The lower ball bearing of a 60,000 rpm vacuum pump must be able to move slightly, so that rubber and oil can damp the shaft. This part carries the bearing inside its cartridge. Heights are in mm from the bearing's lower face.

- Bearing: 8 x 22 x 7, class P4, so its outside may be up to 0.005 under size. Magnets press it down with about 50 N.
- Cartridge: 32 bore; roof at 7.15, covering the bearing's outer ring.
- Below: a fixed stop at -1.65, and inside it a flat rubber ring, 27 x 30, standing up to -1.45.
- Sideways damper: an O-ring, 29 x 1.5.
- Allow 0.1 sideways and 0.15 up or down, then a firm stop.
- The bearing throws oil outward. Some must stay round this part as a damping film that also carries heat; the rest must run down inside the rubber ring.
- A spinning nut, 11.5 across, passes below the bearing.
- Up to 100 °C, backing vacuum.
- Make 1,500 a year.

What damps the shaft is the gap round this ring, so its outside is 31.8 mm: 0.1 mm from the cartridge all round. Oil fills that gap, damps the movement and passes heat on, and the bore itself is the stop.

An O-ring groove, 29.4 mm at its floor, squeezes the 1.5 mm cord to 1.3 mm and centres the ring. A lip 1.5 mm thick carries the bearing's outer ring, and its 19.5 mm bore clears the nut. The underside, further out, rests on the rubber. The total height of 8.5 mm leaves 0.15 mm to the roof and to the lower stop.

Three 1.5 mm drains run down beside the bearing. They lie on a 25.2 mm circle, so they open just inside the rubber ring and it cannot cover them.

The part is turned from 303 stainless and its seat ground to 21.99 mm, 0.01 tight. Warmed by 80 °C, 303 outgrows bearing steel by about 5e-6 × 22 × 80 = 0.009 mm, so it just keeps its grip on a bearing of full size. The smallest that P4 allows, 21.995 mm, is 0.005 tight when cold and 0.004 loose at 100 °C. The magnets' 50 N then keeps it from turning on the lip: friction gives about 0.1 × 50 × 10.4 = 52 N mm, and the bearing's drag is only a few. Aluminium would let go of them all.

CAD program (OpenSCAD, mm):

```openscad
// Bearing support. z = 0 is its underside, 1.5 below the bearing's lower face.

$fn = 192;
eps = 0.01;

N6 = 0.01;
BEARING_D = 22;
BEARING_W = 7;
SUPPORT_D = 32;
SUPPORT_LIP = 1.5;
SUPPORT_LIP_D = 19.5;
OIL_FILM = 0.1;
DAMPER_GROOVE = [29.4, 2];  // floor diameter, width
DAMPER_GROOVE_Z = 1.2;
DRAIN_D = 1.5;
DRAINS = 3;
DRAINS_D = 25.2;  // circle of the drains
SUPPORT_H = SUPPORT_LIP + BEARING_W;
SUPPORT_OD = SUPPORT_D - 2 * OIL_FILM;
CHAMFER = 0.2;

module ring(bore, outside, z0, z1) {
    rotate_extrude()
        translate([bore / 2, z0])
            square([(outside - bore) / 2, z1 - z0]);
}

// The turned piece: along the bottom, up the outside, down the bore.
module turned_support() {
    r = SUPPORT_OD / 2;
    seat = (BEARING_D - N6) / 2;
    lip = SUPPORT_LIP_D / 2;

    rotate_extrude()
        polygon([
            [lip, 0],
            [r - CHAMFER, 0],
            [r, CHAMFER],
            [r, SUPPORT_H - CHAMFER],
            [r - CHAMFER, SUPPORT_H],
            [seat + CHAMFER, SUPPORT_H],
            [seat, SUPPORT_H - CHAMFER],
            [seat, SUPPORT_LIP],
            [lip, SUPPORT_LIP]
        ]);
}

module support() {
    difference() {
        turned_support();

        // drains, right through
        for (k = [0 : DRAINS - 1])
            rotate([0, 0, 360 * k / DRAINS])
                translate([DRAINS_D / 2, 0, -eps])
                    cylinder(d = DRAIN_D, h = SUPPORT_H + 2 * eps);

        // damper groove
        ring(DAMPER_GROOVE[0], SUPPORT_D, DAMPER_GROOVE_Z, DAMPER_GROOVE_Z + DAMPER_GROOVE[1]);
    }
}

support();
```
